Where a thin steel sealing strip, 46 mm wide, comes out of a slide's carriage, two rollers 10 across and 12 long must press its edges back onto the body. This part carries them on a 4 mm pin that lies 12.3 mm out from the carriage's end face and 5.15 above the body's top, with the rollers centred 17 mm either side of the middle. It is held on M3 threads in the end face at ±31.5, 8 above the body, and the strip passes through it lifted by less than 1 mm; a cover leaves 73 mm of width, 14.8 of height and 19 of depth. The rollers' height must be adjustable to suit the strip, whose push is only a newton or so. Each slide has one at either end: 2,000 a year.

With so little force and 2,000 pieces a year, a moulding is the cheap answer, and glass-filled PA6 keeps the thin arms stiff. The back is a 3 mm plate, 71 wide, cut out as an arch 47.8 wide so that the 46 mm strip passes between its legs.

Two arms, 3.2 thick, reach 14 mm forward just outside the rollers. Their 4 mm pin holes are drilled after moulding, in line through both arms, which spares the mould a side core. Between the arms a finger 22 mm wide stands over the pin. The rollers cannot slide inward past it, so they stay over the strip's edges.

The screw holes are upright slots with 1 mm of travel. The frame is lowered until the rollers touch the strip, then tightened. Arms and finger taper by 1 degree to leave the mould.

CAD program (OpenSCAD, mm):

```openscad
// Hold-down frame. Its back lies on z = 0 and its arms point along +z; y = 0 is the height of the roller pin.

$fn = 96;
eps = 0.01;

body_h = 75;
clear_3 = 3.4;
carriage_l = 190;
bridge_l = 90;
draft_angle = 1;
strip_t = 0.15;
strip_lift = 8;
strip_slope = 11;
strip_r = 110;
strip_run = (strip_lift - 2 * strip_r * (1 - cos(strip_slope))) / sin(strip_slope);
strip_foot = bridge_l / 2 + 2 * strip_r * sin(strip_slope) + strip_run * cos(strip_slope);
roller_d = 10;
roller_z = body_h + strip_t + roller_d / 2;
frame_w = 71;
frame_t = 3;
frame_z = [76, 89];
frame_arch_z = 83.5;
frame_reach = 14;
frame_r = 1;
arm_y = 25.5;
arm_t = 3.2;
arm_h = 9.5;
finger_w = 22;
finger_t = 2.5;
frame_screw_y = 31.5;
frame_screw_z = 83;
frame_setting = 1;  // slots let the rollers down onto the strip
pin_hole = 4;

drilled = true;

low = frame_z[0] - roller_z;
high = frame_z[1] - roller_z;
arch = frame_arch_z - roller_z;
leg = arm_y - arm_t / 2;

// A rectangle with rounded corners, centred on x = 0, from y0 up to y1.
module rounded(w, y0, y1, r) {
    offset(r = r) offset(delta = -r)
        translate([-w / 2, y0]) square([w, y1 - y0]);
}

// The frame's outline: two legs under an arch.
module outline() {
    difference() {
        rounded(frame_w, low, high, frame_r);
        // the opening's lower corners lie below the legs, which stay sharp inside
        rounded(2 * leg, low - 2 * frame_r, arch, frame_r);
    }
}

// A bar standing on the frame, drafted on all four sides; its root is w by h, centred on x and from y up.
module drafted_bar(x, y, w, h) {
    draft = 2 * frame_reach * tan(draft_angle);
    translate([x, y + h / 2, frame_t])
        linear_extrude(height = frame_reach, scale = [(w - draft) / w, (h - draft) / h])
            square([w, h], center = true);
}

module screw_slot() {
    hull()
        for (s = [-1, 1])
            translate([0, s * frame_setting / 2, -eps])
                cylinder(d = clear_3, h = frame_t + 2 * eps);
}

difference() {
    union() {
        linear_extrude(height = frame_t) outline();
        for (s = [-1, 1])
            drafted_bar(s * arm_y, low, arm_t, arm_h);
        // the finger keeps the rollers over the strip's edges
        drafted_bar(0, arch, finger_w, finger_t);
    }
    for (s = [-1, 1])
        translate([s * frame_screw_y, frame_screw_z - roller_z, 0])
            screw_slot();
    if (drilled)
        translate([0, 0, strip_foot - carriage_l / 2])
            rotate([0, 90, 0])
                cylinder(d = pin_hole, h = frame_w, center = true);
}
```
